The painted, welded steel bed of a stone router stands on three leg stations, and low down on each side a tie joins each station to the next, so that the legs don't fold lengthwise when a drive stalls. It spans the 1060 mm between two upright, parallel steel faces, which run from 215 to 540 mm above the floor with their lower edge rounded to 13 mm, and each end takes up to 270 N m in the upright plane. Its underside is set 218 mm above the floor. It stands in splashed water, and 480 are needed a year.

The ends carry bending, so I want depth in the upright plane and a shape that welds well to a flat face. A hollow section of S235, 120 high, 80 wide and 4 mm thick, does both. Its section modulus is about 49,000 mm³, so 270 N m gives under 6 MPa. Strength is no issue; stiffness sets the way it lies. Upright it is almost twice as stiff as on its side.

It is sawn square to 1060 mm, with no other shaping. At 218 mm above the floor, though, its lower wall faces the rounding and not the flat, which starts at 228 mm: the gap widens from 1.5 mm at the wall's inside to 4.7 mm at its underside. A plain fillet would only bridge that gap, and hardly hold the lower wall. So the seam under the tie is a butt weld. The gap widens by 3.2 mm over the wall's 4 mm, an angle of about 39°, and with 1.5 mm at the root that is the groove a welder would otherwise have to grind. It is filled from below through the wall's full thickness, with the bed turned over. The top and the sides get fillets on the flat. Welding both ends to plates closes the tube, and the hot air inside would blow through the last of the seam. A 6 mm vent at mid-length lets it out. The vent is in the lower wall, where splashed water doesn't run in.

The model, in build123d:

```python
"""Tie."""

import math
from typing import NamedTuple
from build123d import *

UP = (0, 0, 1)
HANGING = (Align.CENTER, Align.CENTER, Align.MAX)
DRILL_POINT = 140


class Holes(NamedTuple):
    """Like holes: their mouths, the way in, and how they are finished (drill, tap, ream or bore)."""
    at: list
    along: tuple
    d: float
    depth: float
    finish: str = "drill"
    blind: bool = False
    sunk: float = 0  # depth of the counterbore
    sunk_d: float = 0
    pitch: float = 0

    @property
    def drill(self):
        return {"tap": round((self.d - self.pitch) * 10 + 0.01) / 10, "ream": self.d - 0.2}.get(self.finish, self.d)

    @property
    def drill_depth(self):
        return self.depth + (max(3 * self.pitch, 2) if self.blind else 0)


TIE = (80, 120, 4)
VENT = 6
LEG_PITCH = 1260
LEG_DEPTH = 200


def across(face, half):
    extrude(face, half, both=True)


def mouth(point, along):
    return Location(Plane(origin=point, z_dir=-Vector(along)))


def cut_holes(*patterns):
    for holes in patterns:
        with Locations(*(mouth(p, holes.along) for p in holes.at)):
            Cylinder(holes.d / 2, holes.depth, align=HANGING, mode=Mode.SUBTRACT)
            if holes.sunk:
                Cylinder(holes.sunk_d / 2, holes.sunk, align=HANGING, mode=Mode.SUBTRACT)
            if holes.blind:
                Cylinder(holes.drill / 2, holes.drill_depth, align=HANGING, mode=Mode.SUBTRACT)
                with Locations((0, 0, -holes.drill_depth)):
                    Cone(0, holes.drill / 2, holes.drill / 2 / math.tan(math.radians(DRILL_POINT / 2)), align=HANGING, mode=Mode.SUBTRACT)


def tube(section, length):
    """A cold-formed hollow section along x, lying on z = 0."""
    width, height, wall = section
    with BuildSketch(Plane.YZ) as ring:
        with Locations((0, height / 2)):
            RectangleRounded(width, height, 2 * wall)
            RectangleRounded(width - 2 * wall, height - 2 * wall, wall, mode=Mode.SUBTRACT)
    across(ring.sketch, length / 2)


TIE_HOLES = Holes([(0, 0, 0)], UP, VENT, TIE[2])
TIE_LENGTH = LEG_PITCH - LEG_DEPTH  # sawn square: the legs' rounding leaves a groove at the lower wall, which is filled with a butt weld

with BuildPart() as tie:
    tube(TIE, TIE_LENGTH)
    cut_holes(TIE_HOLES)

result = tie.part
```
